- Holds the steering servo of a robot car, tilted, on two level standoffs.
- Datum: midway between the standoffs' top faces; x rearward, z up. The standoffs are M3, at y ±16.
- Servo axis: leans back 20° and meets the lugs' underside at x 0.5, z 4.8.
- Servo: case 22.8 x 12.2, centred 5.4 ahead of its axis and 16.5 deep below the lugs; lug holes 28 apart for 2.2 mm tapping screws. Its lead is fixed and stands 1.1 off the rear end.
- Two neck plates, 16 apart inside and 2 thick: top edges at z −0.2 from x −12.2 to 1.5, rising ahead of that.
- Steering rods with eyes 5.8 thick run parallel to the lug plane, 1 above it, as near as 22.6 to the centre plane.
- Load: 200 N mm about the servo axis.
- 400 a year, indoors.

A wedge between level feet and a servo tilted by 20° would need several set-ups to mill. Printed in PLA it is one piece, made upright on supports.

Two wings 3 thick rest on the standoffs. They reach 22.5 from the centre plane, and their rear corners are cut back, since the rods' eyes come down past them at full lock.

Below the lugs a frame 15.6 wide drops between the neck plates with 0.2 on each side. The pocket is 12.6 wide, which leaves side walls of 1.5.

Lengthwise the pocket is 24.3, or 0.75 more than the case at each end. Pushed against the front wall, the servo has 1.5 behind it, and its lead needs 1.1 to go down. The two lug screws then fix its place in 1.8 pilot holes.

CAD program (OpenSCAD, mm):

```openscad
// Servo seat, placed as in the whole car: the brief's datum lies at x -98, y 0, z 76 here.

$fn = 96;

PLATE = 2;
PLAY = 0.2;  // on each side: of the frame between the neck plates, and of the servo's case across its pocket
M3_CLEAR = 3.4;
SMALL_PILOT = 1.8;
SIDES = [-1, 1];  // left, right
DECK_Z = 60;
SERVO_POSTS = [for (s = SIDES) [-98, 16 * s]];
POST = 16;
RAKE = 20;
WHEELBASE = 177.5;
FRONT_R = 29;
SERVO_U = 57.5;
NECK_HALF = POST / 2;
SEAT_X = -110;
SEAT_Z = DECK_Z + POST;
WING = 3;
WING_HALF = 22.5;
LUG_W = 76;
LUG_PITCH = 28;
SERVO_BODY = [22.8, 12.2];
SERVO_OFFSET = -5.4;
LUG_HOLES = [for (s = SIDES) SERVO_OFFSET + s * LUG_PITCH / 2];
SEAT_GAP = 0.75;  // at each end of the case: held against the front wall, the servo takes its lead down past the rear one
LEAD_IN = 0.4;
rear = -87;
wall = NECK_HALF + PLATE + 0.5;
eps = 0.1;

function unit(v) = v / norm(v);

// Centre of the fillet of radius r at corner p, between its neighbours a and b.
function fillet_centre(a, p, b, r) =
    let (u = unit(a - p), v = unit(b - p))
    p + (u + v) * r / abs(cross(u, v));

// Puts its children in the frame of the servo's lugs, z = 0 at their seat.
module lugs() {
    translate([-WHEELBASE, 0, FRONT_R])
        rotate([0, RAKE, 0])
            translate([SERVO_U, 0, LUG_W])
                children();
}

module wing_outline() {
    points = [[SEAT_X, wall], [-108, WING_HALF], [-100.5, WING_HALF], [-94.5, 18.2], [rear, wall]];
    radii = [0, 1, 1, 2, 0];
    hull() {
        translate([SEAT_X, -wall])
            square([rear - SEAT_X, 2 * wall]);
        for (side = [0, 1])
            mirror([0, side])
                for (i = [1:3])
                    translate(fillet_centre(points[i - 1], points[i], points[i + 1], radii[i]))
                        circle(r = radii[i]);
    }
}

module frame() {
    translate([SERVO_OFFSET, 0, -7])
        linear_extrude(7 + 1)
            offset(r = 1.5)
                square([LUG_PITCH + 7 - 3, 2 * (NECK_HALF - PLAY) - 3], center = true);
}

module pocket() {
    half = SERVO_BODY[1] / 2 + PLAY;
    translate([SERVO_OFFSET, 0, 0])
        rotate([90, 0, 90])
            linear_extrude(SERVO_BODY[0] + 2 * SEAT_GAP, center = true)
                polygon([  // lead-in along both sides
                    [-half, -15], [half, -15],
                    [half, -LEAD_IN], [half + LEAD_IN, 0], [half + LEAD_IN, eps],
                    [-half - LEAD_IN, eps], [-half - LEAD_IN, 0], [-half, -LEAD_IN]
                ]);
}

difference() {
    union() {
        // wings, cut away at the rear to clear the rods at full lock
        translate([0, 0, SEAT_Z])
            linear_extrude(WING)
                wing_outline();
        translate([SEAT_X, -wall, SEAT_Z])
            cube([rear - SEAT_X, 2 * wall, 10]);
        // frame between the neck plates
        lugs() frame();
    }

    lugs() {
        // everything above the lugs' seat
        translate([-40, -30, 0])
            cube([80, 60, 20]);
        pocket();
        for (u = LUG_HOLES)
            translate([u, 0, -15])
                cylinder(d = SMALL_PILOT, h = 15 + eps);
    }

    for (p = SERVO_POSTS)
        translate([p[0], p[1], SEAT_Z - eps])
            cylinder(d = M3_CLEAR, h = WING + 2 * eps);
}
```
